This hub couples a stepper motor's plain shaft to a gearbox's first sun gear. Distances run forward from the motor face.
- Motor shaft: 14 mm, 32 to 37 long, no key. Hold it against 4.4 N m without play, and release it with hand tools: a driver reaches in at 15.1, square to the axis and 12 off it.
- Bearing: 20 × 32 × 7 mm at 28.1 to 35.1, fixed on the hub. Ahead of it the housing's bore is 29 mm, to 37.6.
- Behind the bearing, circlip lugs reach in to 22.9 mm diameter at 26.2 to 27.4.
- Sun gear: rear face at 38.9, 7.5 long; its bore is 8.00 mm for 3 mm, then two flats 5.50 apart within a 7.8 mm circle. It sits tight.
- Room: 60 mm diameter up to 23; nothing past 47.
- 3,000 rpm; 5,000 a year.

Without a key, friction has to hold the shaft. A 36 mm collar is slit lengthwise on one side, and a cross slit frees two jaws 13.5 mm long. An M5 screw across the slit, with its head's seat open to the rim for the driver, closes them. Of class 12.9 and tightened to 9 N m, it pulls about 9 kN: 2 × 9,000 × 0.12 × 7 mm = 15 N m of grip. Loosened, the jaws spring open.

The bore is 14.025 mm and ends at 37.5 mm, just beyond the longest shaft. Between collar and bearing the neck is 22 mm, which passes the circlip lugs by 0.45 mm and gives the bearing its shoulder. A circlip groove holds the bearing in front.

The nose has an 8.02 mm seat to centre the sun and flats 5.51 mm apart to drive it.

The hub is 42CrMo4, turned from a sawn blank, milled, tapped and slit; journal, seat and flats are ground.

The model, in build123d:

```python
"""Input hub. The origin is at the bearing shoulder."""

from collections import namedtuple
from build123d import *

LENGTH = 81
BOSS_H = 12
HUB_BORE, MOTOR_SHAFT_ROOM = 14.025, 37.5  # 14 F7, for NEMA 34 shafts of 14 x 32 to 37 only, with the key taken out
SEAM = 0.3
EDGE = 0.6
PRESS = 0.02
JOURNAL_FIT = 0.005
SCREW_D = 5
SCREW_HOLE = 5.5
HEAD_ROOM = 10
CUP_W = 8
CUP_SUNK = 0.2
CAGE_W = 10
PLANET_W = {1: CUP_W + 2 * CUP_SUNK, 2: CAGE_W + 2 * CUP_SUNK}
CARRIER_T = {1: 4, 2: 8}
SUN_W, SUN_GAP = {1: 7.5, 2: 11.2}, 0.8
STUB_D, STUB_L = 8, 3  # the first sun's ground press seat, which centres it
DRIVE_D, DRIVE_PLAY, DRIVE_FLATS, FLAT_FIT = 7.8, 0.1, 5.5, 0.01  # it is driven by two flats, and is tight between them
WASHER_T, PLAY = 0.5, 0.2  # PLAY is the end play at each of three places in the gear stack
OUT_W = 12
BACK_W = 8
LEDGE_T = 1.5
SHOULDER_H = 0.5
RELIEF = 0.4  # grinding reliefs lie so far under a journal's diameter
IN_BORE = 20
IN_W = 7
LIP_T = 2.5
NECK_D, NECK_L, COLLAR_D, COLLAR_L = 22, 6.5, 36, 13
SLIT = 1
CLAMP_X = 12
CLAMP_SEAT = 5
CLAMP_Z, CROSS_SLIT_Z = -NECK_L - COLLAR_L / 2, -NECK_L + 0.5
Clip = namedtuple("Clip", "groove slot thick lug back hole gap")
IN_CLIP = Clip(19, 1.3, 1.2, 4, 2.6, 2, 3.6)
Z_BACK = BOSS_H - OUT_W - LEDGE_T - BACK_W
Z_CARRIER = {2: Z_BACK - SHOULDER_H - CARRIER_T[2]}
Z_CARRIER[1] = Z_CARRIER[2] - PLANET_W[2] - 2 * (WASHER_T + PLAY) - CARRIER_T[1]
Z_PLANET = {s: z - WASHER_T - PLANET_W[s] for s, z in Z_CARRIER.items()}
Z_WEAR = {s: z - PLAY - WASHER_T for s, z in Z_PLANET.items()}
Z_SUN_1 = Z_CARRIER[1] - SUN_GAP - SUN_W[1]
Z_HUB = Z_WEAR[1] - LIP_T - IN_W
REAR_BEARING = LENGTH + Z_HUB
HUB_END, HUB_NOSE, HUB_FLOOR = -NECK_L - COLLAR_L, Z_SUN_1 - Z_HUB, MOTOR_SHAFT_ROOM - REAR_BEARING
STUB_END, HUB_TIP = HUB_NOSE + STUB_L - 0.1, HUB_NOSE + SUN_W[1] + SUN_GAP / 2


def revolved(*corners):
    """A half section of (radius, z) or (radius, z, corner radius), turned about z."""
    with BuildPart() as body:
        with BuildSketch(Plane.XZ) as section:
            Polygon(*[c[:2] for c in corners], align=None)
            for r, z, radius in [c for c in corners if len(c) == 3]:
                fillet(section.vertices().sort_by_distance((r, z, 0))[0], radius)
        revolve(axis=Axis.Z)
    return body.part


def sleeve(bore, outside, z, length):
    return revolved((bore / 2, z), (outside / 2, z), (outside / 2, z + length), (bore / 2, z + length))


collar, bore, journal, stub = COLLAR_D / 2, HUB_BORE / 2, (IN_BORE + JOURNAL_FIT) / 2, (STUB_D + PRESS) / 2
drive, flat = (DRIVE_D - DRIVE_PLAY) / 2, (DRIVE_FLATS + FLAT_FIT) / 2
with BuildPart() as hub:
    add(revolved((0, HUB_FLOOR), (bore, HUB_FLOOR), (bore, HUB_END + EDGE), (bore + EDGE, HUB_END),
                 (collar - EDGE, HUB_END), (collar, HUB_END + EDGE), (collar, -NECK_L - EDGE), (collar - EDGE, -NECK_L), (NECK_D / 2, -NECK_L, 0.25),
                 (NECK_D / 2, 0), (journal, 0), (journal, HUB_NOSE - SEAM), (journal - SEAM, HUB_NOSE), (stub, HUB_NOSE),
                 (stub, STUB_END - SEAM), (drive, STUB_END), (drive, HUB_TIP - SEAM), (drive - SEAM, HUB_TIP), (0, HUB_TIP)))
    add(sleeve(IN_CLIP.groove, NECK_D, IN_W, IN_CLIP.slot), mode=Mode.SUBTRACT)
    add(sleeve(IN_BORE - RELIEF, NECK_D, 0, IN_CLIP.slot), mode=Mode.SUBTRACT)
    with BuildSketch(Plane.YZ):
        Polygon((flat, STUB_END), (STUB_D, STUB_END), (STUB_D, HUB_TIP), (flat - SEAM, HUB_TIP), (flat, HUB_TIP - SEAM), align=None)
        mirror(about=Plane.YZ)
    extrude(amount=STUB_D, both=True, mode=Mode.SUBTRACT)
    with Locations((0, 0, CROSS_SLIT_Z)):  # the cross slit frees the two jaws
        Box(COLLAR_D, COLLAR_D, SLIT, align=(Align.MIN, Align.CENTER, Align.MIN), mode=Mode.SUBTRACT)
        Box(COLLAR_D, SLIT, COLLAR_D, align=(Align.MIN, Align.CENTER, Align.MAX), mode=Mode.SUBTRACT)
    with Locations(Plane.XZ * Pos(CLAMP_X, CLAMP_Z, collar)):
        CounterBoreHole(SCREW_HOLE / 2, HEAD_ROOM / 2, collar - CLAMP_SEAT, collar)
        Hole(SCREW_D / 2, COLLAR_D)
    with Locations((CLAMP_X, -CLAMP_SEAT, CLAMP_Z)):  # the head's seat is open to the rim
        Box(collar, collar, HEAD_ROOM, align=(Align.MIN, Align.MAX, Align.CENTER), mode=Mode.SUBTRACT)

result = hub.part
```
